- Keeps two flat carbon plates apart inside a drone's hub, and ties them together.
- The plates' inner faces are 52 mm apart. Other blocks in the same gap are also 52 mm high, so this part must not hold the plates off them.
- Each plate is 2.5 mm thick and has a 3.2 mm hole on the part's axis. The hub is screwed together with M3 x 8 button screws.
- Worst load: 650 N pressing on the upper plate, taken by one of these parts alone.
- Outdoors, with vibration from six rotors.
- 1,800 a year.

The post is a plain spacer with a thread at each end. I turn it from 6 mm aluminium 6061-T6 bar, 52 mm long, and anodise it black with the threads plugged. The drawing gives the length its own limit, +0/-0.1 mm after anodising: at the usual ±0.3 mm, a long post would hold the plates up to 0.3 mm off a 52 mm block. The blocks in turn must not be lower than 52 mm, so I ask their designer for 52 mm +0.1/-0. A post is then at most 0.2 mm shorter than a block, and its screws bend each plate in by up to 0.1 mm to meet it.

If one post takes all 650 N, its threaded section of 21 mm² bears 31 MPa, so 6 mm is ample. It also leaves 1.5 mm of wall round an M3 thread.

An M3 x 8 screw through 2.5 mm of plate reaches 5.5 mm into the post. The thread is 7 mm deep and its core hole 10 mm, so the screw clamps the plate before it runs out of thread. Both ends are alike, so the post can't be fitted the wrong way round. Chamfers of 0.3 mm keep burrs off the carbon.

The part in CadQuery (millimetres):

```python
"""Hub post."""

import math
import cadquery as cq

HUB_GAP = 52
POST_D, POST_THREAD, POST_DRILL, POST_CHAMFER = 6, 7, 10, 0.3
M3 = 3
M3_CORE = 2.5


def blind_thread(thread, drill):
    """What a tapped M3 hole takes away below z = 0: the thread, the rest of the core hole and the drill's point."""
    point = M3_CORE / 2 / math.tan(math.radians(59))
    return (
        cq.Workplane("XZ")
        .polyline([(0, 0), (0, -drill - point), (M3_CORE / 2, -drill), (M3_CORE / 2, -thread), (M3 / 2, -thread), (M3 / 2, 0)])
        .close()
        .revolve(360, (0, 0, 0), (0, 1, 0))
    )


length = HUB_GAP  # +0/-0.1 after anodising, so that no post holds the plates off the blocks

hole = blind_thread(POST_THREAD, POST_DRILL)
post = (
    cq.Workplane("XY")
    .circle(POST_D / 2)
    .extrude(length)
    .edges("%CIRCLE")
    .chamfer(POST_CHAMFER)
    .cut(hole.translate((0, 0, length)))
    .cut(hole.rotate((0, 0, 0), (1, 0, 0), 180))
)

result = post
```
